This is the iron lever that a relay's coil pulls in. Sizes count from its hinge, the upper front edge of a yoke 1.8 thick.

- Two ears of the yoke, as thick as the yoke, stand 0.7 forward of that edge, 10.8 apart inside and 14.4 over all. They must locate the armature sideways and carry its weight.
- Pole: centred 10 below the hinge, 9.5 wide and 7 high. The armature closes flat on it and swings out 2.4°.
- Return spring: hook of 0.45 wire, pulling 5.3 N rearward from a point 3.5 behind and about 1.7 above the hinge.
- A plastic carrier is fixed on the front by two 1.5 studs, 4.5 to each side and 4.6 below. It leaves 15 mm between its cheeks.
- Live springs lie close in front: no iron beyond 1.2 forward.
- Ten million swings; 1,000,000 pieces a year.

Hinge, pole face and spring arm all come out of one stamping in 1.0 mm DC01, annealed for its magnetism and zinc plated.

The plate is 14.4 wide. Notches 2.0 high leave a neck of 10.6 between the ears, with 0.1 of play a side, and the notches' upper edges rest on the ears. The plate runs down 13.2 and tapers to 7.0 at the end. That still covers all but the pole's lowest 0.3 mm, without useless weight at the far end.

A horn rises from the top edge and is bent back over the yoke, away from the live springs. Its eye, 1.0 across, lies 3.2 behind the hinge and 1.8 above it. The horn's root is 1.6 wide; 5.3 N on a 1.6 lever stresses it to 32 MPa.

The weak spot is the neck. At 10.6 mm² it is the narrowest iron in the flux's path, and saturates first.

The model, in CadQuery:

```python
"""Armature."""

import cadquery as cq

EYE_D = 1.0
YOKE_T = 1.8
NECK_W = 10.6
HINGE_PLAY = 0.2
ARM_T, ARM_W, ARM_L, ARM_TOP = 1.0, 14.4, 13.2, 1.2
HORN_W, HORN_R, HORN_Z, HORN_EYE, HORN_END = 1.6, 0.5, 0.8, -3.2, -4.8  # the spring's horn is bent back, away from the live springs
STUD_D, STUDS = 1.5, [(-4.5, -4.6), (4.5, -4.6)]


def mirrored(half):
    return half + [(-u, *rest) for u, *rest in reversed(half)]


def outline(corners):
    points = [c[:2] for c in corners]
    sketch = cq.Sketch().polygon(points + points[:1])
    for u, v, r in (c for c in corners if len(c) == 3):
        sketch = sketch.reset().vertices(cq.selectors.NearestToPointSelector((u, v, 0))).fillet(r)
    return sketch.reset()


ARM_PLATE = [(3.5, -ARM_L), (ARM_W / 2, -9.6, 0.5), (ARM_W / 2, -YOKE_T - HINGE_PLAY, 0.3), (NECK_W / 2, -YOKE_T - HINGE_PLAY), (NECK_W / 2, 0),
             (ARM_W / 2, 0, 0.3), (ARM_W / 2, ARM_TOP, 0.5), (3.6, ARM_TOP, 0.5), (3.0, 0.2, 0.5), (HORN_W / 2, 0.2, 0.3), (HORN_W / 2, HORN_Z)]
ARM_HORN = [(HORN_W / 2, -HORN_R), (HORN_W / 2, -1.2), (1.6, -2.4, 0.5), (1.6, HORN_END + 0.6, 0.5), (1.0, HORN_END)]

plate = (
    cq.Workplane("YZ")
    .placeSketch(outline(mirrored(ARM_PLATE)))
    .extrude(ARM_T)
    .pushPoints(STUDS)
    .circle(STUD_D / 2)
    .cutThruAll()
)
bend = (
    cq.Workplane("XY", origin=(0, 0, HORN_Z))
    .moveTo(ARM_T / 2, 0)
    .rect(ARM_T, HORN_W)
    .revolve(90, (-HORN_R, 0, 0), (-HORN_R, -1, 0))
)
horn = (
    cq.Workplane("XY", origin=(0, 0, HORN_Z + HORN_R))
    .placeSketch(outline([(v, u, *r) for u, v, *r in mirrored(ARM_HORN)]))
    .extrude(ARM_T)
    .pushPoints([(HORN_EYE, 0)])
    .circle(EYE_D / 2)
    .cutThruAll()
)

result = plate.union(bend).union(horn)
```
